The first wheel of a servo's gear train is driven by the motor's pinion. Heights run up from the thrust face of the bush under it.

- Motor pinion at 8.85 mm centres: module 0.3, 10 teeth, shift +0.4, pressure angle 20°, z = -1.5 to 1.3; ratio 4.9
- Fixed from below on its own pinion: 15 teeth (module 0.3, shift +0.6) shortened to 4.91 mm, from z = 0 to a shoulder at 1.0
- Bush flange: 5.5 mm across, standing 0.6 above the deck
- The gear slides in sideways over the flange, under a lintel at z = 1.6; it must then stay in place by itself until its shaft comes down through it
- The next wheel turns above, from z = 1.35
- 0.095 N m at stall; 2,900 rpm running free; greased; 15,000 a year

Forty-nine teeth give the ratio. At stall they carry only 0.095 / 0.00735 = 13 N, so 42CrMo4 as sold, already tempered, will do. It needs no hardening, which could warp a thin disc.

The gear has to stay put before its shaft arrives. A recess in the underside, 5.7 mm across and 0.3 deep, drops over the bush's flange and holds the gear within 0.1 mm of its axis. The wheel is 1.3 mm thick, from z = -0.3 to 1.0, and clears the deck by 0.3 and the next wheel by 0.35. Raised 0.4 to pass the flange, its top is at 1.4, still under the lintel.

The hole has a 4.2 mm bore and fifteen broached grooves out to 4.9, so the pinion's teeth drive it. After recess and countersink, only 0.55 mm of full groove is left, which bears about 14 MPa. The blank is turned from both sides, broached, and hobbed on its hole.

The part in CadQuery (millimetres):

```python
"""First wheel. Origin in its underside, 0.3 below the bush's thrust face."""

import math
import cadquery as cq

SLACK = 0.1  # between faces that mustn't meet, and the finest chamfer


class Gear:
    def __init__(self, module, teeth, shift):
        self.module = module
        self.teeth = teeth
        self.shift = shift

    @property
    def pitch_r(self):
        return self.module * self.teeth / 2

    @property
    def tip_r(self):
        return self.pitch_r + self.module * (1 + self.shift)

    @property
    def root_r(self):
        return self.pitch_r - self.module * (1.25 - self.shift)


def gear_pair(module, pinion_teeth, wheel_teeth, shift):
    return Gear(module, pinion_teeth, shift), Gear(module, wheel_teeth, -shift)


PRESSURE_ANGLE = 20
THINNING = 0.01  # off each tooth: 0.02 of backlash in a mesh
MOTOR_PINION, FIRST_WHEEL = gear_pair(0.3, 10, 49, 0.4)
FIRST_PINION, SECOND_WHEEL = gear_pair(0.3, 15, 44, 0.6)
FIRST_FACE = 1.3


class Seat:
    """A pinion's teeth, cut down to d, are the spline that its wheel is pressed on. The wheel is drilled to bore, then broached."""

    def __init__(self, pinion, d, bore):
        self.pinion = pinion
        self.d = d
        self.bore = bore

    @property
    def countersink(self):
        return (self.d - self.bore) / 2 + SLACK


FIRST_SEAT = Seat(FIRST_PINION, 4.9, 4.2)
FLANGE_D = 5.5
NEST_D, NEST_H = FLANGE_D + 0.2, 0.3  # the first wheel drops over its bush's flange, which holds it in place for the journal


def lead_in(d, size, way):
    """The chamfer at the mouth of a bore that runs downward (way -1) or upward (1) from the origin."""
    return (
        cq.Workplane("XZ")
        .polyline([(0, 0), (d / 2 + size, 0), (d / 2, way * size), (0, way * size)])
        .close()
        .revolve(360, (0, 0), (0, 1))
    )


def tooth_gaps(gear, height):
    """The involute gaps of a gear that has a tooth on +x."""
    pressure = math.radians(PRESSURE_ANGLE)
    base_r, outer_r = gear.pitch_r * math.cos(pressure), gear.tip_r + 0.01
    gap_at_pitch = gear.module * (math.pi / 2 - 2 * gear.shift * math.tan(pressure)) + THINNING

    def flank_point(radius):
        roll = math.acos(min(1, base_r / radius))
        angle = gap_at_pitch / (2 * gear.pitch_r) + math.tan(roll) - roll - (math.tan(pressure) - pressure)
        return radius * math.cos(angle), radius * math.sin(angle)

    flank = [flank_point(base_r + (outer_r - base_r) * (k / 5) ** 1.5) for k in range(6)]
    other_flank = [(x, -y) for x, y in reversed(flank)]
    foot = tuple(c * gear.root_r / base_r for c in flank[0])
    gap = (
        cq.Workplane()
        .moveTo(*foot)
        .lineTo(*flank[0])
        .spline(flank[1:], includeCurrent=True)
        .lineTo(outer_r + gear.module, 0)
        .lineTo(*other_flank[0])
        .spline(other_flank[1:], includeCurrent=True)
        .lineTo(foot[0], -foot[1])
        .threePointArc((gear.root_r, 0), foot)
        .close()
        .extrude(height)
        .val()
    )
    return (
        cq.Workplane()
        .polarArray(0, 180 / gear.teeth, 360, gear.teeth)
        .eachpoint(lambda place: gap.moved(place))
    )


def splined_hole(seat, height):
    return (
        cq.Workplane()
        .circle(seat.d / 2)
        .extrude(height)
        .cut(tooth_gaps(seat.pinion, height))
        .union(cq.Workplane().circle(seat.bore / 2).extrude(height))
    )


result = (
    cq.Workplane()
    .circle(FIRST_WHEEL.tip_r)
    .extrude(FIRST_FACE)
    .faces(">Z")
    .edges()
    .chamfer(SLACK)
    .cut(tooth_gaps(FIRST_WHEEL, FIRST_FACE))
    .cut(splined_hole(FIRST_SEAT, FIRST_FACE))
    .cut(cq.Workplane().circle(NEST_D / 2).extrude(NEST_H))
    .cut(lead_in(FIRST_SEAT.bore, FIRST_SEAT.countersink, -1).translate((0, 0, FIRST_FACE)))
)
```
